Four blocks of mains outlets are held in the front of a rack power strip by this cover. Lengths run from the strip's supply end. The blocks centre on 222.5, 331, 439.5 and 548 mm. Each has a body 32.8 × 100.6 mm that passes through the cover, a 35 × 102.5 mm flange in front, and props behind it that reach 18.3 mm from the centreline. Plugs push and pull on any outlet with up to 50 N. The case walls stand 42 mm apart inside, and their M3 screws come in 6.5 mm below the face at 168, 276.75, 385.25, 493.75 and 592 mm on both sides, and at 455 and 555 mm on the left. The left screw at 276.75 mm has a toothed washer under its head and earths the cover. A raised box ends at 168 mm in a 1.2 mm wall, whose 10 mm wide tongue must be located here. The case ends at 606 mm. Yearly need: 3,000.

Plug forces arrive through flange and props, so the cover needs a firm rim round each block. Windows of 33.4 × 101.2 mm clear the bodies by 0.3 mm all round and leave the flanges 0.65 to 0.8 mm of overlap. Beside each window 4.1 mm remains to the cover's edge; the inner 2.1 mm is flat, and the props bear there.

Lips 11 mm deep, folded down both sides, stiffen that narrow rim and take the case screws. Twelve extruded collars give M3 a thread 2.1 mm deep in 1 mm sheet.

The cover is 41.6 mm wide, which leaves 0.2 mm to each wall. It starts at 163 mm, 5 mm under the raised box, so the joint is covered. A slot of 10.6 × 1.8 mm holds the tongue with 0.3 mm of play.

DC01 steel is punched, folded and powder coated, with the threads masked: the earthing screw needs bare metal there.

CAD program (OpenSCAD, mm):

```openscad
// Outlet cover.

$fn = 96;
eps = 0.01;

T = 1;
BOX_T = 1.2;  // the raised box's end wall, with the tongue
BEND_R = 1;
WIDTH = 44;
LENGTH = 606;
BOX_L = 168;
PLAY = 0.2;  // between a cover and a wall
COVER_W = WIDTH - 2 * (T + PLAY);
LIP = 11;
COVER_FROM = BOX_L - 5;  // the outlet cover reaches under the box
TONGUE_W = 10;
TONGUE_PLAY = 0.3;
SCREW_D = 3;
SCREW_DOWN = 6.5;
COLLAR_H = 1.1;  // extruded and tapped M3
BLOCK_PITCH = 108.5;
FIRST_BLOCK = 222.5;
// in the cover
WINDOW_W = 33.4;
WINDOW_L = 101.2;
WINDOW_R = 1.5;
BLOCKS = [for (k = [0:3]) FIRST_BLOCK + k * BLOCK_PITCH];
GAPS = [for (k = [0:2]) BLOCKS[k] + BLOCK_PITCH / 2];
BRACKET_Y = 505;
BRACKET_SCREWS = [-50, 50];
END_SCREW = 14;
COVER_SCREWS = concat([BOX_L], GAPS, [LENGTH - END_SCREW]);
LEFT_SCREWS = [for (y = BRACKET_SCREWS) BRACKET_Y + y];
OUTLET_COLLARS = concat(
    [for (y = COVER_SCREWS, side = [-1, 1]) [side, y]],
    [for (y = LEFT_SCREWS) [-1, y]]
);

// A rectangle between two heights, with its upper corners rounded.
module bent_section(width, bottom, top, r) {
    hull() {
        for (side = [-1, 1])
            translate([side * (width / 2 - r), top - r])
                circle(r);
        translate([-width / 2, bottom])
            square([width, 1]);
    }
}

// Puts its children on the outside of a lip, with z pointing into the channel.
module at_collar(collar) {
    translate([collar[0] * COVER_W / 2, collar[1], -SCREW_DOWN])
        rotate([0, -90 * collar[0], 0])
            children();
}

// A channel with its face on z = 0, and tapped collars at [side, y] in its lips.
module cover(start, end, collars, t) {
    difference() {
        union() {
            translate([0, end, 0])
                rotate([90, 0, 0])
                    linear_extrude(end - start)
                        difference() {
                            bent_section(COVER_W, -LIP, 0, BEND_R + t);
                            bent_section(COVER_W - 2 * t, -LIP - eps, -t, BEND_R);
                        }
            for (c = collars)
                at_collar(c)
                    translate([0, 0, t / 2])
                        cylinder(h = t / 2 + COLLAR_H, d = SCREW_D + t);
        }
        for (c = collars)
            at_collar(c)
                translate([0, 0, -eps])
                    cylinder(h = t + COLLAR_H + 2 * eps, d = SCREW_D);
    }
}

module windows() {
    for (y = BLOCKS)
        translate([0, y, -T - eps])
            linear_extrude(T + 2 * eps)
                offset(r = WINDOW_R)
                    square([WINDOW_W - 2 * WINDOW_R, WINDOW_L - 2 * WINDOW_R], center = true);
}

module tongue_slot() {
    translate([0, BOX_L - BOX_T / 2, -T / 2])
        cube([TONGUE_W + 2 * TONGUE_PLAY, BOX_T + 2 * TONGUE_PLAY, T + 2 * eps], center = true);
}

difference() {
    cover(COVER_FROM, LENGTH, OUTLET_COLLARS, T);
    windows();
    tongue_slot();
}
```
